- Swing arm and gear housing for a cleaning robot's right wheel; a separate cover closes it 14 mm outboard.
- Datum: wheel axle at the motor's mounting face. Sizes in mm forward, up and outboard.
- Pivot: 4 mm shaft, 54 forward, 12 down, between walls 21.7 inboard and 18.7 outboard; the cover's bore for it is 4.1 across at 14 outboard.
- Motor: inboard, axis 54.8 forward, 11.6 up; can 27.7, boss 10, two M2.5 screws 16 apart.
- Gears: 2 mm pins 24 and 42 from the axle on the line to the motor; the axle's gear is 39.5 across.
- Axle bush: 12 across, 6 deep.
- Fixed stops: 27.6 above the axle; an edge 21.5 to 23.3 inboard, 15.6 from the motor's axis after a 30° drop.
- Spring: 8 N rearward at 38 forward, 31.5 up, 8 outboard.
- Drop-switch lever: at the motor's face, 59.7 forward and 15 to 18 down at rest; trips at 61.7 forward.
- Loads: 36 N upward 10 inboard; 0.8 N·m drive.
- 60,000 a year.

Arm and gearbox are one piece here: gears, motor and pivot keep their distances while the wheel swings. It is an ABS tray with a 2 mm floor and walls that thin from 2 mm at the floor to 1.5 mm at the rim, drafted 1.2° and parted at the motor's face.

The outline is drawn tight round the gears, motor and pivot. Its top edge is straight, 27.6 mm above the axle, and rests on the fixed stops.

A long tube at the pivot reaches 21.3 mm inboard and keeps the arm from sliding between the walls. Its bore narrows from both ends to 4.1 mm, 4 mm inboard. The wheel's 36 N acts inboard and tries to twist the arm; this neck and the cover's bore, 18 mm apart, hold it, and the rest of the tube does not touch the shaft. A sleeve surrounds the motor for 24 mm and takes the blow at full drop, so the can does not.

The bush's seat is tight only over its last 2.7 mm, so the bush starts easily. The spring's peg has a tip that enters the cover, which supports it at both ends. A small toe below the pivot works the switch. Three bosses take the cover's screws.

The model, in build123d:

```python
"""Right arm."""

import math
from functools import cache
from build123d import *

WALL = 2
DRAFT, AMPLE_DRAFT = 0.5, 1.2
PRESS, LIGHT_PRESS = 0.04, 0.03  # a seat is this much smaller than what is pressed into it
LAND = 2.7  # the straight part of a moulded seat
RUN = 0.1  # a journal is this much smaller than its bore
PILOT = 2.3
BOSS = 6.6
SMALL_PILOT = 1.75
SMALL_BOSS = 5
MOTOR_PINION, FIRST_WHEEL = (0.5, 12, 0.3), (0.5, 44, -0.3)
FIRST_PINION, SECOND_WHEEL = (0.6, 12, 0.3), (0.6, 48, -0.3)
SECOND_PINION = (0.8, 12, 0.3)
AXLE_WHEEL = (0.8, 48, -0.3)
CASE_DEPTH, CASE_WALL, GEAR_PIN = 14, 1.8, 2  # the motor's face lies at 0 and the cover at CASE_DEPTH
GEAR_FOOT = 3
MOTOR_385 = (27.7, 37.8, 10, 2, 2.3, 12, 8, 2.5)  # can, length, boss, its height, shaft, its length, screws from the middle, thread
ARM_X = 125
ARM_SLOPE = 12
ARM_PIVOT, ARM_PEG, ARM_NOSE_R, ARM_TAIL_R = (-54, -12), (-38, 31.5), 16, 22.5  # behind and above the axle
ARM_SHAFT = 4
HOOD = (101.5, 145.5, -73.5, 39.5)
ARM_TOE = (-57, -19, 2.5)


def sin(angle):
    return math.sin(math.radians(angle))


def cos(angle):
    return math.cos(math.radians(angle))


def tan(angle):
    return math.tan(math.radians(angle))


def lean(height, draft=DRAFT):
    """How far a drafted wall leans over this height."""
    return height * tan(draft)


def polar(radius, angle, centre=(0, 0)):
    return centre[0] + radius * cos(angle), centre[1] + radius * sin(angle)


def mesh(a, b):
    return a[0] * (a[1] + b[1]) / 2


def train(slope, *meshes):
    """The axes of a straight train, from its output at the origin to its motor."""
    return [polar(sum(mesh(*pair) for pair in meshes[:k]), slope) for k in range(len(meshes) + 1)]


ARM_TRAIN = train(180 - ARM_SLOPE, (AXLE_WHEEL, SECOND_PINION), (SECOND_WHEEL, FIRST_PINION), (FIRST_WHEEL, MOTOR_PINION))
ARM_TOP = ARM_TRAIN[-1][1] + ARM_NOSE_R
ARM_SCREWS = [(-36, -10), polar(12.4, 180 - ARM_SLOPE, ARM_TRAIN[-1]), (10, ARM_TOP - 4)]


def discs(d, *points):
    with BuildSketch() as sketch:
        with Locations(*(points or [(0, 0)])):
            Circle(d / 2)
    return sketch.sketch


def ring(inner, outer, at=(0, 0)):
    return discs(outer, at) - discs(inner, at)


def hull(*circles, inset=0):
    """A taut outline round circles (x, y, radius), which are listed anticlockwise."""
    circles = [((x, y), r - inset) for x, y, r in circles]
    pairs = list(zip(circles, circles[1:] + circles[:1]))
    normals = [math.degrees(math.atan2(b[1] - a[1], b[0] - a[0]) - math.acos((ra - rb) / math.dist(a, b))) for (a, ra), (b, rb) in pairs]
    with BuildSketch() as sketch:
        with BuildLine():
            for ((a, ra), (b, rb)), before, angle in zip(pairs, normals[-1:] + normals, normals):
                ThreePointArc(polar(ra, before, a), polar(ra, before + (angle - before) % 360 / 2, a), polar(ra, angle, a))
                Line(polar(ra, angle, a), polar(rb, angle, b))
        make_face()
    return sketch.sketch


def prism(sketch, z0, z1, draft=DRAFT, on=Plane.XY):
    """The sketch drawn from z0 to z1 over a plane, narrowing on its way by the draft."""
    start, way, solids = on.offset(z0), on.z_dir * (z1 - z0), []
    for face in sketch.faces():
        solid = Solid.extrude(start * face, way)
        sides = [f for f in solid.faces() if abs(f.normal_at().dot(on.z_dir)) < 0.5]
        solids.append(solid.draft(sides, Plane(start.origin, z_dir=way), draft) if draft else solid)
    return solids


def turned(*profile, at=(0, 0)):
    """A profile of (radius, height) revolved about an upright axis."""
    return Pos(at) * Solid.revolve(Face(Wire.make_polygon([(r, 0, z) for r, z in profile])), 360, Axis.Z)


def pad(*args, **words):
    add(prism(*args, **words))


def pocket(*args, **words):
    add(prism(*args, **words), mode=Mode.SUBTRACT)


def posts(points, d, z0, z1, lead=0, draft=DRAFT, on=Plane.XY):
    """Round posts from z0 to z1, with a lead-in at the tip."""
    tip, way = d / 2 - abs(z1 - z0) * tan(draft), math.copysign(lead, z1 - z0)
    end = [(tip, z1 - way), (tip - lead, z1)] if lead else [(tip, z1)]
    add([on * turned((0, z0), (d / 2, z0), *end, (0, z1), at=p) for p in points])


def bores(points, d, z0, z1, lead=0.3, draft=DRAFT, on=Plane.XY):
    """Round holes from their mouth at z0, which has a lead-in, to z1."""
    tip, way = d / 2 - abs(z1 - z0) * tan(draft), math.copysign(lead, z1 - z0)
    mouth = [(d / 2 + lead, z0), (d / 2, z0 + way)] if lead else [(d / 2, z0)]
    add([on * turned((0, z0), *mouth, (tip, z1), (0, z1), at=p) for p in points], mode=Mode.SUBTRACT)


def holes(points, d, z0, z1, on=Plane.XY):
    bores(points, d, z0, z1, 0, 0, on)


def seat(points, d, z0, z1):
    """A bore for a bearing: drafted from its mouth at z0, and straight and tight over the last LAND."""
    way, rim = math.copysign(1, z1 - z0), d / 2 + 0.03 + lean(abs(z1 - z0) - LAND, 2)
    add([turned((0, z0), (rim + 0.3, z0), (rim, z0 + 0.3 * way), (d / 2 + 0.03, z1 - way * (LAND + 0.2)), (d / 2 - PRESS / 2, z1 - way * LAND), (d / 2 - PRESS / 2, z1), (0, z1), at=p) for p in points], mode=Mode.SUBTRACT)


def bosses(points, z0, z1, depth=8.6, small=False, on=Plane.XY):
    """Posts with a pilot for a tapping screw in their tip."""
    posts(points, (SMALL_BOSS if small else BOSS) - 0.6 + 2 * max(lean(abs(z1 - z0)), 0.3), z0, z1, on=on)
    bores(points, SMALL_PILOT if small else PILOT, z1, z1 - math.copysign(depth, z1 - z0), on=on)


AXIS = [(0, 0)]


def motor_screws(axes, slope, motor):
    return [polar(motor[6], slope + turn, axes[-1]) for turn in (90, -90)]


def gear_case(circles, axes, slope, motor, screws, small=True):
    """The tray that carries the motor, the gears' pins and the cover's screws."""
    pad(hull(*circles), 0, CASE_DEPTH, AMPLE_DRAFT)
    pocket(hull(*circles, inset=CASE_WALL), CASE_DEPTH, WALL, AMPLE_DRAFT)
    bosses(screws, WALL, CASE_DEPTH, CASE_DEPTH - WALL - 0.5, small)
    posts(axes[1:-1], 4.8, WALL, GEAR_FOOT - 0.2, draft=0)
    bores(axes[-1:], motor[2] + 0.1, 0, WALL, draft=0)
    holes(motor_screws(axes, slope, motor), motor[7] + 0.25, 0, WALL)


def pin_seats(axes, z0, z1):
    bores(axes[1:-1], GEAR_PIN - LIGHT_PRESS, z0, z1, 0.2, 0)


ARM_CIRCLES = [(0, 0, ARM_TAIL_R), (*ARM_SCREWS[2], 4), (*ARM_TRAIN[-1], ARM_NOSE_R), (*ARM_PIVOT, 6.5)]
TUBE_ENDS = (HOOD[0] + 2.2 - ARM_X, HOOD[1] - 2.2 - ARM_X)


def spring_ear(z0, z1):
    pad(hull((*ARM_PEG, 3.5), (ARM_PEG[0] - 5, ARM_TOP - 2.5, 2), (ARM_PEG[0] + 5, ARM_TOP - 2.5, 2)), z0, z1, 0)


@cache
def make_left_arm():
    with BuildPart() as arm:
        gear_case(ARM_CIRCLES, ARM_TRAIN, 180 - ARM_SLOPE, MOTOR_385, ARM_SCREWS)
        pin_seats(ARM_TRAIN, GEAR_FOOT - 0.2, 1)
        spring_ear(0, WALL)
        posts([ARM_PEG], 3.6, WALL, CASE_DEPTH)
        posts([ARM_PEG], 2.4, CASE_DEPTH, CASE_DEPTH + WALL - 0.2, 0.3, 0)
        pad(hull((*ARM_PIVOT, 5), ARM_TOE), 0, WALL, 0)
        pad(ring(MOTOR_385[0] + 0.1, 2 * ARM_NOSE_R - 0.1, ARM_TRAIN[-1]), 0, HOOD[0] - ARM_X - 0.5, 1)  # sleeve round the motor
        posts([ARM_PIVOT], 10.6, WALL, CASE_DEPTH)
        posts([ARM_PIVOT], 8.4, 0, TUBE_ENDS[0])
        for end in (TUBE_ENDS[0], CASE_DEPTH):
            bores([ARM_PIVOT], ARM_SHAFT + RUN + 2 * lean(abs(end + 4)), end, -4)
        posts(AXIS, 15.4, WALL, 6)
        seat(AXIS, 12, 0, 6)
    return arm.part


part = make_left_arm()
about = Plane.YZ

with BuildPart() as twin:
    add(mirror(part, about, mode=Mode.PRIVATE))

result = twin.part
```
